A plunger in a water valve carries a rubber washer down onto the valve's seat. This part holds that washer on the plunger's shaft. Heights are from the face where the return spring bears, positive toward the spring.

- Shaft: 10 mm journal; the hexagon above it, 11.1 mm across flats, bears down at +1 with up to 1.3 kN.
- Spring: 15.9 mm inside, 18.5 mm outside, to be kept central.
- Rubber washer: 30 mm across, 6 mm thick, its back at -4, held from below by a nut on the shaft. It closes on a seat land 25 to 28 mm across, which no metal may touch.
- A 10 x 1.5 mm O-ring must seal the journal against 10.3 bar. It is pushed in from the washer's side after this part is on the shaft.
- Everything passes through a thread with a 35.8 mm bore.
- Quantity: 20,000 a year, in irrigation water.

Every surface is round, so the cup is turned and bored from C360 brass bar, then faced on its back.

It is 32 mm outside, which passes the thread with 1.9 mm a side. The rim ends at -7 while the washer reaches -10, so 3 mm of rubber stands clear of the metal. A 15.5 mm spigot, 1 mm high, centres the spring and meets the hexagon.

The O-ring sits in a 12.4 mm recess round the journal. That leaves 1.2 mm for a 1.5 mm cord, a 20 % squeeze. The ring is 13 mm outside, so the recess opens to 13.2 mm through a 20 degree lead-in, rounded where the ring passes.

The recess is 3 mm deep and leaves 2 mm of metal up to the spigot's face. The full load shears that with 1,300 / (π x 12.4 x 2) = 17 MPa, which is low for brass.

The part in CadQuery (millimetres):

```python
"""Seat cup. z = 0 is the face that the spring bears on."""

from math import radians, tan
import cadquery as cq

GLAND = 1.2
JOURNAL_D = 10
CUP_D = 32
CUP_RIM_D = 31.2
CUP_H = 7
CUP_FLOOR_T = 4
CUP_SPIGOT_D, CUP_SPIGOT_H, CUP_HOLE_D, CUP_GLAND_L = 15.5, 1, 10.1, 3
CUP_LEAD_L = 1.1
SEAT_LEAD_ANGLE = 20
SEAT_LEAD_R = 1
SEAT_D = 30
CHAMFER = 0.5

hole, gland, floor = CUP_HOLE_D / 2, JOURNAL_D / 2 + GLAND, -CUP_FLOOR_T
mouth = gland + CUP_LEAD_L * tan(radians(SEAT_LEAD_ANGLE))

# half section, corners (r, z)
corners = [
    (hole, CUP_SPIGOT_H),
    (CUP_SPIGOT_D / 2, CUP_SPIGOT_H),
    (CUP_SPIGOT_D / 2, 0),
    (CUP_D / 2 - CHAMFER, 0),
    (CUP_D / 2, -CHAMFER),
    (CUP_D / 2, floor),
    (CUP_RIM_D / 2, -CUP_H),
    (SEAT_D / 2, -CUP_H),
    (SEAT_D / 2, floor),
    (mouth, floor),
    (gland, floor + CUP_LEAD_L),
    (gland, floor + CUP_GLAND_L),
    (hole, floor + CUP_GLAND_L),
]

cup = cq.Workplane("YZ").polyline(corners).close().revolve(360, (0, 0, 0), (0, 1, 0))

# round the inner end of the lead-in
cup = (
    cup.edges("%CIRCLE")
    .edges(cq.selectors.NearestToPointSelector((0, 0, floor + CUP_LEAD_L)))
    .fillet(SEAT_LEAD_R)
)

result = cup
```
